Four insulated leads, each 1.9 mm thick, pass from a motor's terminal box into its rear bracket through two openings with hard edges, one cast and one milled. They need a lining that stops chafing and cannot fall out once the box is screwed down.

Datum: the box's underside, at the centre of the opening.

- The box's floor is 2 mm thick. Its opening is a round-ended slot, 18.1 x 12.1 mm at its narrowest.
- A gasket, 0.8 mm thick when squeezed, lies between the box and the pad on the bracket. Its hole, centred on the opening, is a round-ended slot of 21 x 15 mm.
- Below the datum lies a well, 24 x 18 mm, its centre 1.5 mm off the opening's in both directions. Its floor is part of a cylinder of radius 65.3 mm, whose axis runs parallel to the slot's short side, 69.8 mm down and 13 mm to one side.
- A slot of 18 x 12 mm goes on through that floor, which is about 3.5 mm thick.
- The leads lie side by side, 3.4 mm apart.
- Temperature up to 90 °C, some oil.
- 10,000 pieces a year.

The lining has to follow two slots and stay between them. A sleeve with a collar does this in one piece: the collar fills the height between the box and the well's floor, so the box traps it without glue or screws.

NBR is soft enough for the leads and stands the oil and 90 °C. It is pressed in a mould that parts at the top of the collar.

The sleeve is 18 x 12 mm outside with a 1 mm wall, which leaves 16 x 10 mm. Four leads at 3.4 mm pitch need 12.1 mm. The collar is 1 mm wider all round, so it cannot pass either slot. Its underside is curved to 65.3 mm radius to sit flat on the well's floor.

The upper end is flush with the top of the box's floor. The lower end is curved to 61 mm radius, just past the bracket's wall, so its inner edge is covered too. The upper inner edge is rounded by 0.5 mm where the leads bend.

CAD program (build123d, mm):

```python
"""Lead bush. Lines the leads' way through the box's floor and the rear bracket's wall. Its collar lies between the box and the floor of the pad's well."""

from build123d import *

BRACKET_AT = 76
HOUSING_AT = 102
BRACKET = HOUSING_AT - BRACKET_AT
PAD_TOP = 69
PAD_WELL_R = 65.3
LEAD_SLOT = (18, 12)
LEAD_SLOT_DEPTH = 17
BUSH_WALL, BUSH_COLLAR, BUSH_END_R = 1, 1, 61  # rubber lining of that slot
BOX_OFFSET = 13
BOX_FLOOR = 2
BOX_GASKET_SET = 0.8
BOX_SEAT = PAD_TOP + BOX_GASKET_SET

axis = Location((-BOX_OFFSET, 0, -BOX_SEAT), (90, 0, 0))
with BuildPart() as bush:
    for grow, top, radius in ((BUSH_COLLAR, 0, PAD_WELL_R), (0, BOX_FLOOR, BUSH_END_R)):
        with BuildSketch(Plane.XY.offset(top)):
            SlotOverall(*(size + 2 * grow for size in LEAD_SLOT))
        extrude(amount=-LEAD_SLOT_DEPTH)
        with Locations(axis):
            Cylinder(radius, BRACKET, mode=Mode.SUBTRACT)
    with BuildSketch(Plane.XY.offset(BOX_FLOOR)):
        SlotOverall(*(size - 2 * BUSH_WALL for size in LEAD_SLOT))
    extrude(amount=-LEAD_SLOT_DEPTH, mode=Mode.SUBTRACT)
    fillet(bush.faces().sort_by(Axis.Z)[-1].inner_wires()[0].edges(), BUSH_WALL / 2)

result = bush.part
```
